- Stands a computer and a power board upright inside a probe's dome and draws off their heat.
- Datum: centre of the metal deck below, z up, y toward the battery.
- Deck threads M3: (±14, 26), (±27, 18), (±27, 38). The battery's holder stands on the part over the last four.
- Both boards face −y. Computer: 56 × 85 mm, holes 49 × 58 mm, about 6 W, processor 36 mm above the deck. Power board: 56 × 96 mm, holes 48 × 66.5 mm, about 4 W.
- Heat pads 3.5 mm thick go behind the boards and want a gap of 3 mm.
- Dome: its inner rib leaves a radius of 68 mm in the plane of the boards, centred at z = 71.
- The probe hangs upside down in use. Closed air, up to 60 °C.
- 20 a year.

Two boards side by side take 115 mm, so the upright is 116 mm wide. It rises to 106 mm, which holds the power board. At that height a square corner would miss the dome's rib by only 0.3 mm; a 4 mm radius opens this to about 1.7 mm.

One laser-cut blank with one bend does the job. 5052-H32 takes an inside radius equal to its 2 mm thickness without cracking. The foot is 76 mm wide and the upright widens only above the bend, so the bend needs no relief cuts.

Heat runs down the sheet to the deck. For the boards' 10 W over 36 mm through 76 × 2 mm, the drop is 10 × 0.036 / (138 × 0.000152) = 17 K; a test must show whether the processor stays cool enough.

Four 4.2 mm holes near the middle take clinched standoffs 5 mm long. Less the 2 mm sheet, they leave the 3 mm that the pads want. But the four outer holes lie only 4 to 4.5 mm from the upright's side edges, where such standoffs need about 6 mm; pressed in there, they would bulge the edge and hold poorly. So these four are 2.9 mm, for M2.5 × 10 screws with loose 3 mm spacers in front of the sheet and nuts behind it. Six 3.4 mm holes fix the foot.

The model, in OpenSCAD:

```openscad
// Board tray.

$fn = 96;

CLEAR_2_5 = 2.9;
CLEAR_3 = 3.4;
STANDOFF_D = 4.2;
TRAY_T = 2;
TRAY_BEND_R = 2;
TRAY_Y = 2;
TRAY_W = 116;
TRAY_H = 106;
TRAY_FOOT_W = 76;
TRAY_FOOT_Y = 46;
TRAY_WING_Z = 6;
TRAY_CORNER = 4;
TRAY_SCREWS = [for (x = [-14, 14]) [x, 26]];
CRADLE_SCREWS = [for (x = [-27, 27], y = [18, 38]) [x, y]];
BOARD_X = 29.5;
COMPUTER_Z = 49;
POWER_Z = 60.5;
COMPUTER_SCREWS = [for (x = [-24.5, 24.5], y = [-19, 39]) [x, y]];  // Raspberry Pi pattern, 49 x 58
POWER_SCREWS = [for (x = [-24, 24], y = [-28, 38.5]) [x, y]];
BOARD_HOLES = concat(
    [for (p = COMPUTER_SCREWS) [BOARD_X - p[0], COMPUTER_Z - p[1]]],
    [for (p = POWER_SCREWS) [p[0] - BOARD_X, p[1] + POWER_Z]]
);
STANDOFF_EDGE = 6;  // clinched any nearer, a standoff would bulge the sheet's edge
TRAY_STANDOFFS = [for (p = BOARD_HOLES) if (TRAY_W / 2 - abs(p[0]) >= STANDOFF_EDGE) p];
TRAY_SPACERS = [for (p = BOARD_HOLES) if (TRAY_W / 2 - abs(p[0]) < STANDOFF_EDGE) p];  // M2.5 screws through loose spacers, nuts behind

heel = TRAY_BEND_R + TRAY_T;
lap = 1;  // the bend's straight ends run this far into the foot and the back

module holes(places, d) {
    for (p = places) translate(p) circle(d = d);
}

module bend() {
    rotate([90, 0, 90])
        linear_extrude(TRAY_FOOT_W, center = true)
            translate([TRAY_Y + heel, heel]) {
                intersection() {
                    difference() {
                        circle(heel);
                        circle(TRAY_BEND_R);
                    }
                    translate([-heel, -heel]) square(heel);
                }
                translate([-heel, 0]) square([TRAY_T, lap]);
                translate([0, -heel]) square([lap, TRAY_T]);
            }
}

module foot() {
    linear_extrude(TRAY_T)
        difference() {
            hull() {
                translate([-TRAY_FOOT_W / 2, TRAY_Y + heel]) square([TRAY_FOOT_W, lap]);
                for (side = [-1, 1])
                    translate([side * (TRAY_FOOT_W / 2 - TRAY_CORNER), TRAY_FOOT_Y - TRAY_CORNER])
                        circle(TRAY_CORNER);
            }
            holes(concat(TRAY_SCREWS, CRADLE_SCREWS), CLEAR_3);
        }
}

module back() {
    translate([0, TRAY_Y + TRAY_T, 0])
        rotate([90, 0, 0])
            linear_extrude(TRAY_T)
                difference() {
                    union() {
                        translate([-TRAY_FOOT_W / 2, heel]) square([TRAY_FOOT_W, TRAY_WING_Z]);
                        translate([-TRAY_W / 2 + TRAY_CORNER, TRAY_WING_Z + TRAY_CORNER])
                            offset(r = TRAY_CORNER)
                                square([TRAY_W - 2 * TRAY_CORNER, TRAY_H - TRAY_WING_Z - 2 * TRAY_CORNER]);
                    }
                    holes(TRAY_STANDOFFS, STANDOFF_D);
                    holes(TRAY_SPACERS, CLEAR_2_5);
                }
}

union() {
    bend();
    foot();
    back();
}
```
